The rear wall of a small gimbal camera must also keep its electronics cool: 2 W, in air up to 40 °C, often standing still on the ground. Datum: the lens axis, seen from behind.

The housing that it closes is 35 mm wide and 38 mm high, with corners cut off by 3.5 mm at the top and 7 mm at the bottom. It takes 2.2 mm tapping screws at (±12, -13) and (±12, 15). The camera module, 19 mm square, has a flat metal rear face level with the housing's edge and M2 threads at (±6, 0).

The camera tilts about a level axis 8.5 mm ahead of that edge, and the arm behind stands 26 mm from the axis. Weight costs motor torque. Build quantity is 100 a year.

The module's heat has to cross into the open air, so the wall is the heat sink: aluminium 6061, milled in one piece, with the module screwed flat against it over thermal paste. Black anodising helps it radiate.

The plate is 2 mm thick and follows the housing's outline. Its outer face, less the holes, is about 1,170 mm². Six upright fins, 1.2 mm thick, 8 mm high and 22 mm long, add some 2,230 mm². Standing upright, they let warm air rise between them while the camera looks ahead. Their tips swing 21.5 mm from the tilt axis, over 4 mm clear of the arm.

The fins are 6 mm apart, which leaves gaps of 4.8 mm. The two module screws sit in those gaps with their 3.8 mm heads, within reach of a key. Six 4 mm vents, three below the module and three above, let air through the housing as well. The temperature rise, 30 to 50 K in still air by estimate, is to be measured. On the ground in air at 40 °C the fins may thus reach 70 to 90 °C, enough to burn a finger. So the word HOT is laser-marked in the black anodising, in letters 3 mm high, on the 4 mm of plate left free above the upper vents. The module's rear face gets as hot as the fins. Whoever chooses the module is asked for one rated for 90 °C there, and for the same rating in the inertial sensor glued to its side.

CAD program (CadQuery, mm):

```python
"""Camera back. The core is screwed flat on it, with thermal paste. HOT is laser-marked on the outer face, 3 high, its middle at x = 0, z = 17."""

import cadquery as cq

CLEAR = {2: 2.4, 2.5: 2.9, 3: 3.4}  # clearance holes, ISO 273 medium
CAMERA_SIZE = (35, 26, 38)
CAMERA_CORNERS = (3.5, 7)
BACK_T = 2
BACK_SCREWS = [(sx * 12, z) for z in (-13, 15) for sx in (-1, 1)]
CORE_SCREW_X = 6
CORE_SCREWS = [(side * CORE_SCREW_X, 0) for side in (-1, 1)]
FINS, FIN_PITCH, FIN_SIZE = 6, 6, (1.2, 8, 22)  # on the aluminium back, which takes the core's heat: thickness, height, length
CAMERA_VENTS, CAMERA_VENT_D = [(k * FIN_PITCH, z) for z in (-13, 13) for k in (-1, 0, 1)], 4  # between the fins, under and over the core


def both_sides(points):
    return [*points, *[(-x, y) for x, y in reversed(points)]]


def camera_outline():
    half, high = CAMERA_SIZE[0] / 2, CAMERA_SIZE[2] / 2
    upper, lower = CAMERA_CORNERS
    return both_sides([(half - lower, -high), (half, lower - high), (half, high - upper), (half - upper, high)])


fins = (
    cq.Workplane("XZ", origin=(0, BACK_T, 0))
    .rarray(FIN_PITCH, 1, FINS, 1)
    .rect(FIN_SIZE[0], FIN_SIZE[2])
    .extrude(-FIN_SIZE[1])
)
back = cq.Workplane("XZ").polyline(camera_outline()).close().extrude(-BACK_T).union(fins)
for d, places in ((CLEAR[2], BACK_SCREWS + CORE_SCREWS), (CAMERA_VENT_D, CAMERA_VENTS)):
    holes = cq.Workplane("XZ").pushPoints(places).circle(d / 2).extrude(-BACK_T)
    back = back.cut(holes)

result = back
```
